Three stacked blocks of a laser welding head, each 50 mm wide, are held from behind by this piece, which joins them to the robot's bracket. Heights are from the robot's wrist centre and x is from the beam. The blocks run from z = -44 to -268, with joints at -120 and -184. Their M4 screws come through from the front at x = ±20, z = -64, -86, -108, -176 and -204, and reach 12 mm past the blocks' back faces. The bracket ends in a 16 mm wide edge from z = -143 to -66, with M6 threads at x = 0, z = -130, -104 and -78. The blocks must bear flat. A hard stop loads the head with 100 N, up to 100 mm from the bracket's middle. 400 a year.

One flat face has to line up three blocks, so I mill it from 6061-T6 flat bar. At 12 mm thick it uses the full reach of the M4 screws, three diameters of thread in aluminium. Ten tapped holes take them.

The bracket's screws sit on the centre line, under the blocks. Their three holes are therefore counterbored 11 mm wide and 6.5 mm deep on the blocks' side, which sinks the 6 mm heads below the face. The plate is screwed to the bracket first and the blocks then cover those heads.

It is 56 mm wide, 3 mm more than the blocks on each side, and runs from z = -214 to 16. At the weakest row of holes, 10 N m gives about 11 MPa. The corners have 3 mm radii.

The model, in CadQuery:

```python
"""Back plate, laid flat: y is the brief's height z, the blocks bear on z = 0 and the bracket on z = -12."""

import cadquery as cq

CLEAR = {3: 3.4, 4: 4.5, 5: 5.5, 6: 6.6, 8: 9, 10: 11, 16: 18, 20: 22}
BLOCK_W = 50
BACK_T = 12
BACK_Z = (-214, 16)
BACK_SCREWS = (-130, -104, -78)
BLOCK_SCREWS = ((-64, -86, -108), (-176,), (-204,))
BLOCK_SCREW_X = 20

HEAD_SCREWS = [(side * BLOCK_SCREW_X, z) for heights in BLOCK_SCREWS for z in heights for side in (1, -1)]

plate = (
    cq.Workplane("XY")
    .box(BLOCK_W + 6, BACK_Z[1] - BACK_Z[0], BACK_T, centered=(True, False, False))
    .translate((0, BACK_Z[0], -BACK_T))
    .edges("|Z")
    .fillet(3)
    .faces(">Z")
    .workplane(origin=(0, 0, 0))
    .pushPoints(HEAD_SCREWS)
    .hole(4)
    .faces(">Z")
    .workplane(origin=(0, 0, 0))
    .pushPoints([(0, z) for z in BACK_SCREWS])
    .cboreHole(CLEAR[6], 11, 6.5)
)

result = plate
```
